All four wheels of a robot car mount through this part: the rear ones on motor shafts, the front ones on free-running stub axles. One part number must do both.

Distances run inboard from the floor of the wheel's socket, in mm.

- Wheel: hexagonal socket, 12.2 across flats, 5 deep, R0.9 round its floor. An M4 × 10 screw comes through 3.1 of hub and washer.
- Motor: 5 mm shaft, tip at 17.9, with a flat (4.5 across) back to 27.9. The motor's fixed bush ends at 30.6.
- Stub axle: 5 mm, tip at 18.5, with a groove 3.6 wide and 4 in diameter centred at 23.
- Front bearing: face at 30. Its inner ring is 6.9 in diameter, and the outer ring must not be touched.
- Torque: 0.4 N m at stall. Wheel load: 18 N.
- 8,000 a year.

The part is round except for its hexagon, so it is turned from both ends, and the hexagon is then milled. Brass C360 cuts and taps quickly, which matters at 8,000 a year.

It is 30 mm long, touching the front bearing and clearing the motor's bush by 0.6 mm. A collar 6.8 mm in diameter and 0.5 mm high bears on the inner ring only; the 11 mm body behind it would rub the outer one.

The 5.03 mm bore is 12.1 mm deep, so its floor stops on the motor shaft's tip, while the stub axle ends 0.6 mm short. An M3 set screw, 7 mm from the inner end, lands on the motor's flat or in the axle's groove.

The hexagon is 12 mm across flats and 6 mm long. Its 1.6 mm chamfer clears the radius round the socket's floor. The M4 thread is 10 mm deep, and the screw uses 6.9 mm of it.

The model, in OpenSCAD:

```openscad
// Coupling. z runs outward from its inner end, so the floor of the wheel's socket is at z = 30; the set screw comes from +y.

$fn = 96;
eps = 0.01;

TAIL_W = 118;
THICK = 1.9;
M3 = 3;
M4 = 4;
M4_CORE = 3.3;
LEAD_IN = 0.3;
SHAFT_L = 14.5;
MOTOR_Y = TAIL_W / 2 - THICK;
HEX_AF = 12;
HEX_L = 6;
HEX_CORNERS = 13.6;
HEX_LEAD = 1.6;  // its chamfer clears the fillet round the floor of the rim's socket
COUPLING_L = 30;
COUPLING_D = 11;
COUPLING_BORE = 5.03;
COUPLING_THREAD_L = 10;
SET_SCREW_Z = 7;
COLLAR_D = 6.8;
COLLAR_L = 0.5;  // touches a bearing's inner ring only
REAR_COUPLING_Y = TAIL_W / 2 + 0.5;
COUPLING_BORE_L = MOTOR_Y + SHAFT_L - REAR_COUPLING_Y;  // its floor stops on the motor's shaft, clear of the bush

hex_z = COUPLING_L - HEX_L;

module body() {
    intersection() {
        rotate_extrude()
            polygon([
                [0, 0],
                [COLLAR_D / 2, 0],
                [COLLAR_D / 2, COLLAR_L],
                [COUPLING_D / 2 - LEAD_IN, COLLAR_L],
                [COUPLING_D / 2, COLLAR_L + LEAD_IN],
                [COUPLING_D / 2, hex_z],
                [HEX_CORNERS / 2, hex_z],
                [HEX_CORNERS / 2, COUPLING_L - HEX_LEAD],
                [HEX_CORNERS / 2 - HEX_LEAD, COUPLING_L],
                [0, COUPLING_L]
            ]);
        translate([0, 0, -eps])
            cylinder(h = COUPLING_L + 2 * eps, r = HEX_AF / 2 / cos(30), $fn = 6);
    }
}

module shaft_bore() {
    translate([0, 0, -eps]) {
        cylinder(h = COUPLING_BORE_L + eps, d = COUPLING_BORE);
        cylinder(h = LEAD_IN + 2 * eps, r1 = COUPLING_BORE / 2 + LEAD_IN + eps, r2 = COUPLING_BORE / 2 - eps);
    }
}

difference() {
    body();
    shaft_bore();
    translate([0, 0, COUPLING_L - COUPLING_THREAD_L])
        cylinder(h = COUPLING_THREAD_L + eps, d = M4);  // tapped
    translate([0, 0, COUPLING_BORE_L - eps])
        cylinder(h = COUPLING_L - COUPLING_BORE_L + 2 * eps, d = M4_CORE);
    translate([0, 0, SET_SCREW_Z])
        rotate([-90, 0, 0])
            cylinder(h = COUPLING_D, d = M3);  // tapped
}
```
